- Job: locate the sheet-steel side wall of a driverless vehicle as it is lowered on, and back it where a contact edge is struck.
- Datum: the vehicle's middle, on top of its 6 mm steel base plate; x outward, y along.
- The wall is 1.5 mm thick, with its inner face straight at x = 388.5. It needs about 1 mm of play.
- The contact edge outside it spans 1 to 17 mm above the plate. Its lead, 3 mm thick, comes in through the wall at y = 180, 9 mm above the plate, and crosses over this part.
- A wheel opening in the plate ends at x = 373, between y = -90 and 90.
- Brackets on the wall begin at y = ±245 and need 5 mm of room.
- Wheels are changed sideways across this part, so it may stand at most 10 mm high.
- Load: 1.3 kN inward at y = 240, when the vehicle turns against an obstacle.
- It is permanently fixed to the plate. Indoors, dry. 400 a year.

The wall needs something solid just behind it, low enough to lift a wheel across. A plain bar does both. It is 480 mm long, which stops 5 mm short of the bracket at each end, and 10 mm wide, from x = 377.5 to 387.5. That leaves 1 mm to the wall and 4.5 mm to the wheel opening.

I make it 6 mm high. It then stands behind the lowest 5 mm of the contact edge, and the wheel has little to climb. The contact edge's lead passes 1.5 mm above it, so it can't be made much higher. The weld keeps it from tipping when the wall pushes on it. It runs along the inner edge only, since a bead on the outer edge would take up the 1 mm of play. At the bar's top edge, 1.3 kN makes 1300 x 6 = 7800 N mm. A 4 mm fillet, 50 mm long, at each end is 2.8 mm thick in the throat and has a section modulus of 50 x 2.8² / 6 = 65 mm³. One alone then sees about 120 MPa in bending, a third of S355's yield strength.

S355 welds readily to the base plate. At 6 mm it is also the plate's own thickness, so the bars can be laser-cut from the same sheet, with no bending or machining.

CAD program (build123d, mm):

```python
"""Side kerb."""

import math
from build123d import *

LENGTH = 1040
WIDTH = 780
BOW_R, BOW_ANGLE, CORNER_R = 1700, 12, 30  # the ends' bow, its slope at the corners, the upright corners
BASE_T = 6
SKIN = 1.5  # sheet of the shell
FOOT_W = 30
FOOT_Y = 260
KERB_W = 10
KERB_GAP = 1
KERB_END = 5


def plan(inset=0, length=LENGTH, width=WIDTH, bow=BOW_R, angle=BOW_ANGLE):
    """The outline from above: straight sides, bowed ends, round corners."""
    a, x = math.radians(angle), width / 2 - inset
    peak = length / 2 - bow + (bow - inset) / math.cos(a)
    y = peak - x * math.tan(a)
    with BuildSketch() as outline:
        Polygon((x, y), (0, peak), (-x, y), (-x, -y), (0, -peak), (x, -y), align=None)
        fillet([v for v in outline.vertices() if abs(v.X) > 1], CORNER_R - inset)
        fillet([v for v in outline.vertices() if abs(v.X) < 1], bow - inset)
    return outline.sketch


def kerb(x, y, size):
    """The part of a band inside the wall that lies beyond (x, y). It locates the shell, and backs it behind the bumpers."""
    with BuildPart() as strip:
        with BuildSketch():
            add(plan(SKIN + KERB_GAP))
            add(plan(SKIN + KERB_GAP + KERB_W), mode=Mode.SUBTRACT)
            with Locations((x, y)):
                Rectangle(*size, align=Align.MIN, mode=Mode.INTERSECT)
        extrude(amount=BASE_T)
    return strip.part


half = FOOT_Y - FOOT_W / 2 - KERB_END

result = kerb(0, -half, (WIDTH, 2 * half))
```
